A vacuum filler draws the air out of a bottle, so its nozzle has to seal on the bottle's lip. This part makes that seal.

- It sits on a steel sleeve of 15 mm diameter, in a groove 14 mm across and 20 mm long. Datum: the groove's lower end, z = 0.
- Neck bores run from 18 to 20 mm, and glass varies.
- The bottle presses up with as much as 67 N.
- A loose washer, 27 mm outside and 15.2 mm bore, rests on its top at z = 20. The part must keep it from sliding off, and pass the push on to it.
- It comes off by hand for washing.
- Food contact: wine, oil and spirits.
- 1200 a year.

One taper serves every neck. It grows from 15.5 mm at the bottom to 24 mm at the top, over the groove's 20 mm. An 18 mm neck seals about 6 mm up and a 20 mm neck about 11 mm up, which leaves room both ways for uneven glass.

Food-grade silicone is soft enough to follow the lip. It is pressed in a mould, which 1200 a year justifies. The mould should part at the wide end, so no flash line crosses the sealing face.

The bore is 13.5 mm, so the cone sits stretched by 4% in its groove and needs no other fixing. To come off over the 15 mm sleeve it stretches 11%, easy by hand. Its 24 mm top overlaps the washer widely, holds it on and carries the 67 N into it.

CAD program (build123d, mm):

```python
"""Cone. Seals on the bottle's lip. It is stretched into the sleeve's groove, and keeps the washer on. The groove's lower end lies at z = -138 here."""

from build123d import *

CONE_GROOVE_D = 14
CUP_END = -116
CONE_WASHER_T, CONE_D, CONE_TIP_D, CONE_END = 2, 24, 15.5, -138
CONE_TOP, CONE_BORE = CUP_END - CONE_WASHER_T, CONE_GROOVE_D - 0.5


def half_section(*corners):
    """Half of a round piece's section: corners (diameter, z), or (diameter, z, radius) where they are rounded."""
    with BuildSketch(Plane.XZ) as section:
        Polygon(*[(c[0] / 2, c[1]) for c in corners], align=None)
        for d, z, radius in [c for c in corners if len(c) == 3]:
            fillet(section.vertices().sort_by_distance((d / 2, z, 0))[0], radius)
    return section.sketch


with BuildPart() as cone:
    revolve(half_section((CONE_D, CONE_TOP), (CONE_TIP_D, CONE_END), (CONE_BORE, CONE_END), (CONE_BORE, CONE_TOP)), Axis.Z)

result = cone.part
```
